- Two of these end a long, thin drive shaft inside a robot's forearm and connect it to splined stubs.
- The shaft is a steel tube, 20 mm outside and 16 mm bore, in S355. The coupling continues it, permanently joined.
- Stubs: involute spline, nominal 15 mm, module 0.5, 27 teeth, 25° pressure angle, 14.8 mm over the tips. Toothed lengths are 24 mm at one end and 21.5 mm at the other, where a 1.1 mm groove crosses the teeth.
- One stub is later bonded in. The other must slide by about 0.4 mm as the forearm warms, and pull out for service.
- Torque: 31 N·m peak, both ways. Speed: up to 2,170 rpm.
- Everything turns inside a bore of at least 23 mm.
- 1,200 a year.

The tube's outside is carried straight on: 20 mm, which leaves 1.5 mm all round in the 23 mm bore and adds no lump to a shaft that must run smoothly at 2,170 rpm.

One sleeve, 40 mm long, suits both ends. It covers the longer toothed length of 24 mm and leaves room for the stub to slide. The spline is broached right through, with 0.04 mm of play: enough to slide, and a gap for the bonding compound at the fixed end.

On the shorter stub the teeth press with 30,600 / (6.95 × 27 × 0.9 × 20.4) = 9 MPa, which is low. Tempered 42CrMo4 is chosen for wear on the sliding spline. It must be preheated before it is welded to the tube.

A 1 mm outside chamfer at each end forms the weld's groove. Inside chamfers lead the stub in. The blank is turned from 22 mm bar.

The part in build123d (millimetres):

```python
"""Spline coupling."""

import math
from types import SimpleNamespace as Sizes
from build123d import *

def polar(radius, angle, centre=(0, 0)):
    return (centre[0] + radius * math.cos(math.radians(angle)), centre[1] + radius * math.sin(math.radians(angle)))


LEAD_IN = 0.8
SPLINE = Sizes(module=0.5, teeth={15: 27, 30: 57, 40: 77}, angle=25, shift=0.3, tip=0.2, root=2.45, minor=2, neck=2.6, run_out=10,
               play=0.04, quenched_play=0.07)  # tip, root and minor: diameters, as much under the nominal; neck, run_out and quenched_play are not used here


def spline_bore(d, far, near):
    """The chamfered bore of a hub that is to be broached."""
    r = (d - SPLINE.minor) / 2
    return [(r + LEAD_IN, far), (r, far - LEAD_IN), (r, near + LEAD_IN), (r + LEAD_IN, near)]


COUPLING = 40  # length of the splined sleeve that is butt-welded to each end of the shaft's tube
COUPLING_SECTION = [(9, 0), (10, 1), (10, COUPLING - 1), (9, COUPLING), *spline_bore(15, COUPLING, 0)]
CUT = Mode.SUBTRACT
WAYS = {"+X": (1, 0, 0), "-X": (-1, 0, 0), "+Y": (0, 1, 0), "-Y": (0, -1, 0), "+Z": (0, 0, 1), "-Z": (0, 0, -1)}


def point(axis, level, spot=(0, 0)):
    a, b = spot
    return Vector({"X": (level, a, b), "Y": (a, level, b), "Z": (a, b, level)}[axis[-1]])


def facing(side, level, spot=(0, 0), spin=0):
    """A place on a face: its z points out of that side, its x lies at the angle spin."""
    return Plane(point(side, level, spot), point(side, 0, polar(1, spin)), WAYS[side]).location


def across(axis, level):
    return Plane(facing({"X": "+X", "Y": "-Y", "Z": "+Z"}[axis], level))


def outline(points):
    clockwise = sum(a[0] * b[1] - a[1] * b[0] for a, b in zip(points, points[1:] + points[:1])) < 0
    with BuildSketch() as sketch:
        Polygon(*[p[:2] for p in (points[::-1] if clockwise else points)], align=None)
        for a, b, radius in (p for p in points if len(p) == 3):
            fillet(sketch.vertices().sort_by_distance((a, b, 0))[0], radius)
    return sketch.sketch


def pad(sketch, axis, start, end, mode=Mode.ADD, draft=0):
    """Extrudes a sketch along an axis, from one level to another."""
    extrude(across(axis, start) * sketch, abs(end - start), dir=point(axis, end - start).normalized(), taper=draft, mode=mode)


def turn(section, axis="Z", spot=(0, 0), mode=Mode.ADD):
    """Revolves a section (points or a sketch) about an axis."""
    along, radial = point(axis, 1), point(axis, 0, (0, -1))
    sketch = outline(section) if isinstance(section, list) else section
    revolve(Plane(point(axis, 0, spot), radial, radial.cross(along)) * sketch, Axis(point(axis, 0, spot), along), mode=mode)


def spline_outline(d, play=0):
    """The corners of a spline, a tooth on +x; its short flanks are drawn straight. A hub's gaps are wider by the play."""
    s, teeth, angle = SPLINE, SPLINE.teeth[d], math.radians(SPLINE.angle)

    def half_tooth(r):
        at = math.acos(s.module * teeth / 2 * math.cos(angle) / r)
        return math.degrees((math.pi / 2 + 2 * s.shift * math.tan(angle) + play / s.module) / teeth + math.tan(angle) - angle - math.tan(at) + at)

    low, high = (d - s.minor) / 2 + 0.1, (d - s.tip) / 2 - 0.1
    side = [(r, half_tooth(low) + (half_tooth(high) - half_tooth(low)) * (r - low) / (high - low)) for r in ((d - s.root) / 2, d / 2)]
    return [polar(r, 360 * k / teeth + way * a) for k in range(teeth) for way in (-1, 1) for r, a in side[::-way]]


def inner_spline(d, start, end, play=SPLINE.play):
    pad(outline(spline_outline(d, play)), "Z", start, end, CUT)


with BuildPart() as sleeve:
    turn(COUPLING_SECTION)
    inner_spline(15, 0, COUPLING)

result = sleeve.part
```
